- Clamps the outer ring of a motor's front bearing so that the shaft can't move endways.
- Datum: the bearing's rear face; positions run rearward.
- Bearing: 47 outside; its inner ring is 32 across and turns.
- The bearing's seat, 47 bore, continues to 5, where the hub ends.
- Four M4 screws come through the hub from the front on a 54 circle, 90° apart. Their tips reach 10.5, and they draw the cap forward.
- A 31 mm shaft neck turns inside it at up to 6,000 rpm.
- Room: 70 across, back to 20; winding and rotor lie beyond.
- Thrust 200 N rearward, besides the screws' pull.
- 3,000 a year, at up to 95 °C.

The cap is round apart from four holes, so it is turned from bar. It has only about 5 mm in which to hold each M4 thread, so I take steel, in a free-cutting grade.

A spigot of 46.94 mm enters the bearing's seat and centres the cap. It is 5.3 mm long against a depth of 5, so the flange stops 0.3 mm short of the hub and all of the screws' pull reaches the bearing.

The spigot's face is relieved to 42 mm across and 1 mm deep. It therefore presses on the outer ring only and stays off the turning one. The 32 mm bore clears the shaft neck by 0.5 mm all round.

The flange is 63 mm across and 5.5 mm thick, tapped right through. The screws end 0.3 mm inside its rear face.

The model, in CadQuery:

```python
"""Bearing cap."""

import cadquery as cq

HUB_END = 29
CAP_CIRCLE = 54
RELIEF_D = 42
FRONT_BEARING, FRONT_BEARING_AT = (25, 47, 32, 12), 12
CAP_AT = FRONT_BEARING_AT + FRONT_BEARING[3]
CAP_D, CAP_T, CAP_BORE, CAP_RELIEF = 63, 5.5, 32, 1
CAP_GAP = 0.3  # the cap stands off the hub, so that all of its screws' force clamps the outer ring

CAP_SPIGOT = (FRONT_BEARING[1] - 0.06, HUB_END + CAP_GAP - CAP_AT)
CAP_L = CAP_SPIGOT[1] + CAP_T
CAP_OUTSIDE = [
    (CAP_SPIGOT[0] / 2 - 0.4, 0),
    (CAP_SPIGOT[0] / 2, 0.4),
    (CAP_SPIGOT[0] / 2, CAP_SPIGOT[1]),
    (CAP_D / 2 - 0.4, CAP_SPIGOT[1]),
    (CAP_D / 2, CAP_SPIGOT[1] + 0.4),
    (CAP_D / 2, CAP_L),
]
CAP_INSIDE = [(RELIEF_D / 2, 0), (RELIEF_D / 2, CAP_RELIEF), (CAP_BORE / 2, CAP_RELIEF), (CAP_BORE / 2, CAP_L)]

cap = (
    cq.Workplane("XZ")
    .polyline(CAP_OUTSIDE + CAP_INSIDE[::-1])
    .close()
    .revolve(360, (0, 0, 0), (0, 1, 0))
)
screw_holes = cq.Workplane("XY").polarArray(CAP_CIRCLE / 2, 0, 360, 4).circle(4 / 2).extrude(CAP_L)

result = cap.cut(screw_holes)
```
